A crawler that straddles a wind turbine blade stands on two pairs of splayed legs. Design the member that joins the tops of one pair, so that landing loads don't bend the thin side walls.

Datum: mid-plane, and z up from the walls' lower edge. The legs' mounting blocks present flat, upright faces at y = ±95. Through each come two M6 screws, at z = 14 and 34, reaching 10 mm past the face.

The blade passes beneath with its edge at z = 10, so keep above z = 20 wherever |y| is under 55. A moving boom sweeps above z = 46. Two landing ramps bolt flat against one side with M4 screws at y = ±38 and ±64, z = 31.5, which reach 8 mm in.

In a hard landing each leg applies 92 Nm, the two opposed. Outdoor use, with salt. We need 24 a year.

Two opposed moments of 92 Nm bend the whole bar between the legs, and the blade and boom leave little height for it. I cut an arch from 12 mm 6061-T6 plate by laser, then drill and tap it in a jig and powder coat it.

The bar over the blade runs from z = 24 to 39, 15 mm deep. The ramps' M4 holes lie at its mid-height, where bending stress is least. With them the section modulus is 441 mm³, so the stress is 92,000 / 441 = 209 MPa against a yield of 276 MPa.

At the ends the piece grows to 36 mm high, from z = 6 to 42. That gives both M6 screws a seat, and a broad face for the leg to press on. Their threads are 13 mm deep for 10 mm of screw. In 12 mm plate the tapping drill leaves 3.5 mm on either side. Radii of 10 mm join the bar to the ends.

The model, in FreeCAD:

```python
"""Leg tie. Arches over the blade and takes the moments of two opposite legs off the side frames.

Drawn flat: x is the brief's y, y is its z (height above the walls' lower edge), and z runs through the plate from its middle.
"""

import math

import FreeCAD as App
import Part
from FreeCAD import Vector

PITCH = {3: 0.5, 4: 0.7, 5: 0.8, 6: 1, 8: 1.25, 12: 1.75, 20: 1.5, 24: 1.5}
SHEET = 3
HALF = 110
INNER = HALF - SHEET
RAMP_SCREWS = ((38, 31.5), (64, 31.5))
SHOULDER_T = 12
SHOULDER_TOP = 43
SHOULDER_SCREWS = (14, 34)
LEG_TIE_T = 12
X = Vector(1, 0, 0)


def both(points):
    """One half of an outline, and its mirror image in x."""
    return [*points, *[(-p[0], *p[1:]) for p in reversed(points) if p[0]]]


def outline(points, z=0):
    """A closed outline at height z; a third number is that corner's radius."""
    corners = [Vector(p[0], p[1], z) for p in points]
    arcs = []
    for i, p in enumerate(points):
        corner = corners[i]
        r = p[2] if len(p) > 2 else 0
        if not r:
            arcs.append((corner,))
            continue
        u = (corners[i - 1] - corner).normalize()
        v = (corners[(i + 1) % len(corners)] - corner).normalize()
        half = u.getAngle(v) / 2
        setback = r / math.tan(half)
        middle = corner + (u + v).normalize() * (r / math.sin(half) - r)
        arcs.append((corner + u * setback, middle, corner + v * setback))

    edges = []
    for i, arc in enumerate(arcs):
        edges.append(Part.LineSegment(arcs[i - 1][-1], arc[0]).toShape())
        if len(arc) == 3:
            edges.append(Part.Arc(*arc).toShape())
    return Part.Face(Part.Wire(edges))


def holes(part, d, points):
    """Through holes along z."""
    for x, y in points:
        part = part.cut(Part.makeCylinder(d / 2, 700, Vector(x, y, -300)))
    return part


def blind(part, d, depth, core, floor, points, way):
    """A hole of d in a drilled one that ends in the drill's point."""
    for p in points:
        part = part.cut(Part.makeCylinder(d / 2, depth, p, way))
        part = part.cut(Part.makeCylinder(core / 2, floor, p, way))
        part = part.cut(Part.makeCone(core / 2, 0, 0.3 * core, p + way * floor, way))
    return part


def tap(part, d, depth, points, way):
    """Blind tapped holes, drilled three pitches deeper than the thread."""
    return blind(part, d, depth, d - PITCH[d], depth + 3 * PITCH[d], points, way)


end, foot = INNER - SHOULDER_T, SHOULDER_SCREWS[0] - 8
profile = outline(both([(end - 34, 24, 10), (end - 20, foot, 4), (end, foot), (end, SHOULDER_TOP - 1), (end - 22, SHOULDER_TOP - 1, 10), (end - 34, 39, 10)]), -LEG_TIE_T / 2)
part = profile.extrude(Vector(0, 0, LEG_TIE_T))
for side in (-1, 1):
    part = tap(part, 6, 13, [Vector(side * end, z, 0) for z in SHOULDER_SCREWS], X * -side)
    part = holes(part, 4, [(side * y, z) for y, z in RAMP_SCREWS])

result = part
Part.show(result)
```
